In our vibratory bowl feeder, brackets of 40 × 17 × 14 mm climb a track inside the bowl. This part carries the file outward, across the rim.

Radii and angles are from the bowl's axis, anticlockwise from +x seen from above; heights are from the bench. Feed is clockwise.

- The inner track ends at 137°. It is 32 mm wide and falls outward at 7°; its outer edge is at radius 197, 373.0 high.
- The bowl wall's outer radius is 199 and its rim 374 high. A notch starts 370.8 high at 137° and rises to the rim at 82°.
- A guide wall of inner radius 231 is centred on (23.4, −21.8). The next lane starts at 76° about that centre, its outer edge 370 high.

All are 304 sheet. The bowl twists ±0.12° at 95 Hz. Dry room; 120 a year.

The file has to leave the bowl without meeting an edge, so this lane continues the inner track's surface. It has the same 32 mm width and 7° bank, and starts flush with it. Its outer edge then follows the guide wall's larger circle, which moves the file out over the rim.

It climbs 20 mm a turn, or 3.4 mm over its 61°. Without that climb its underside would be about 1.7 mm below the rim where the notch has run out. With it, it passes about 1 mm above. At the far end the outer edge is 376.1 mm high, so brackets step down 6 mm there to the next lane.

I use 304 strip, 1.9 mm thick, because the parts that it is TIG welded to are 304. Rolling it on edge gives bank, curve and climb in one piece, with no joint under the brackets and no die, which 120 a year would not repay.

CAD program (build123d, mm):

```python
"""Outlet track. Drawn about the guide wall's centre: it starts on +x, its upper outer edge at z = 0. OUTLET.place moves it to its place about the bowl's axis, with heights from the bench."""

import math
from typing import NamedTuple
from build123d import *

SHEET = 1.9
ROOT_GAP = 0.05
WALL_IN = 197.1
WALL_R = WALL_IN + SHEET
FLOOR_Z = 275.5
TRACK_R, TRACK_W, TRACK_PITCH, TRACK_BANK, TRACK_TURNS = WALL_IN - ROOT_GAP, 32, 55, 7, 2
TRACK_START = -100
PICK_UP_START = -10
PICK_UP_PITCH = 96
PICK_UP_Z = FLOOR_Z - 0.3
PICK_UP_W = 31.75  # it rises past the floor's edge
OUTLET_START, OUTLET_END, OUTLET_PITCH = 137, 76, 20
FLARE_OFFSET = 32
FLARE_IN = WALL_R + FLARE_OFFSET


def polar(r, angle, centre=(0, 0)):
    return (centre[0] + r * math.cos(math.radians(angle)), centre[1] + r * math.sin(math.radians(angle)))


def bearing(point, centre=(0, 0)):
    return math.degrees(math.atan2(point[1] - centre[1], point[0] - centre[0]))


def sloping(angle, r, z, slope=0):
    """A place whose x points outward and falls by the slope."""
    return Rot(0, 0, angle) * Pos(r, 0, z) * Rot(0, slope, 0)


class Lane(NamedTuple):
    """A strip that is rolled on edge, falls outward by its bank and runs clockwise. r and z place its upper outer edge at the start; a tail runs straight on."""
    r: float
    z: float
    width: float
    bank: float
    start: float
    end: float
    pitch: float = 0
    centre: tuple = (0, 0)
    tail: float = 0

    @property
    def place(self):
        return Pos(*self.centre, self.z) * Rot(0, 0, self.start)

    @property
    def inner(self):
        return self.r - self.width * math.cos(math.radians(self.bank))

    def top(self, r, angle):
        return self.z + self.pitch * (self.start - angle) / 360 + (self.r - r) * math.tan(math.radians(self.bank))

    def underside(self, r, angle):
        return self.top(r, angle) - SHEET / math.cos(math.radians(self.bank))

    def own(self, r, angle):
        """A place about the bowl's axis, as radius and angle about the lane's centre."""
        return math.dist(polar(r, angle), self.centre), bearing(polar(r, angle), self.centre)

    def seat(self, r, angle):
        """A place on its face, x outward."""
        rise = math.degrees(math.atan(self.pitch / (2 * math.pi * r)))
        return Pos(self.centre) * sloping(angle, r, self.top(r, angle), self.bank) * Rot(-rise, 0, 0)


FLARE_CENTRE = polar(-FLARE_OFFSET, OUTLET_START)
PICK_UP = Lane(TRACK_R, PICK_UP_Z, PICK_UP_W, TRACK_BANK, PICK_UP_START, TRACK_START, PICK_UP_PITCH)
TRACK = Lane(TRACK_R, PICK_UP.top(TRACK_R, TRACK_START), TRACK_W, TRACK_BANK, TRACK_START, OUTLET_START - 360 * TRACK_TURNS, TRACK_PITCH)
OUTLET = Lane(FLARE_IN - ROOT_GAP, TRACK.top(WALL_R, TRACK.end), TRACK_W, TRACK_BANK, OUTLET_START, OUTLET_END, OUTLET_PITCH, FLARE_CENTRE)


def climb(section, sweep_angle, pitch):
    """Sweeps a section in the xz plane clockwise round the axis, rising by the pitch."""
    if pitch:
        path = Edge.make_helix(abs(pitch), abs(pitch) * sweep_angle / 360, section.bounding_box().center().X, lefthand=pitch > 0)
        sweep(section, path=path if pitch > 0 else path.rotate(Axis.X, 180), is_frenet=True)
    else:
        revolve(section, axis=-Axis.Z, revolution_arc=sweep_angle)


lane = OUTLET

with BuildSketch(Plane.XZ) as section:
    with Locations(Pos(lane.r, 0) * Rot(0, 0, -lane.bank)):
        Rectangle(lane.width, SHEET, align=Align.MAX)
with BuildPart() as strip:
    climb(section.sketch, lane.start - lane.end, lane.pitch)
    if lane.tail:
        extrude(section.sketch.rotate(Axis.Z, lane.end - lane.start), amount=lane.tail)

result = strip.part
```
